To report that a gripper is closed, this tag carries a 15 x 3 x 3 mm bar magnet under one jaw and past a fixed sensor. Taking the jaw's end face as datum, the tag sits in a groove 15 mm wide, 4 mm high and 27 mm long, where an M3 set screw from each side presses on it 2.8 mm in; the sensor, an upright 8 mm barrel below the groove, is centred 8.5 mm in when the jaw is closed, and must be clear of tag and magnet once the jaw has moved out 13 mm. The place is dry and lightly greased, and 1,000 are needed a year.

The tag must hold the magnet without drawing off its field, so it is non-magnetic 304 stainless sheet, 3 mm thick like the magnet. A flat outline needs only laser cutting and tumbling.

At 14.4 mm wide, it has 0.3 mm each side in the groove. A slot 3.4 mm wide, open at the nose, takes the magnet with 0.2 mm of glue on each side. The magnet then reaches from 1.8 mm outside the jaw's end to 13.2 mm inside, and spans the barrel along the travel, from 4.5 to 12.5 mm in.

The tail ends 17 mm in. After 13 mm of travel it stands 4 mm inside the old end position, just clear of the barrel. The straight flanks let the user slide the tag before clamping it, which shifts the switching point.

CAD program (CadQuery, mm):

```python
"""Trip dog."""

import cadquery as cq

NOTCH_W = 15
DOG_T, DOG_PLAY, DOG_NOSE, DOG_NOSE_W = 3, 0.6, 1.8, 12
DOG_TAIL, MAGNET_L, MAGNET_W, GLUE_GAP = 17, 15, 3, 0.2


def dog_outline():
    """Anticlockwise; x = 0 is the jaw's end face, and a slot from the nose takes the magnet."""
    w, gap = (NOTCH_W - DOG_PLAY) / 2, MAGNET_W / 2 + GLUE_GAP
    half = [(-DOG_TAIL, -w), (0, -w), (0, -DOG_NOSE_W / 2), (DOG_NOSE, -DOG_NOSE_W / 2), (DOG_NOSE, -gap), (DOG_NOSE - MAGNET_L, -gap)]
    return [*half, *((x, -y) for x, y in reversed(half))]


result = cq.Workplane("XY").polyline(dog_outline()).close().extrude(DOG_T)
```
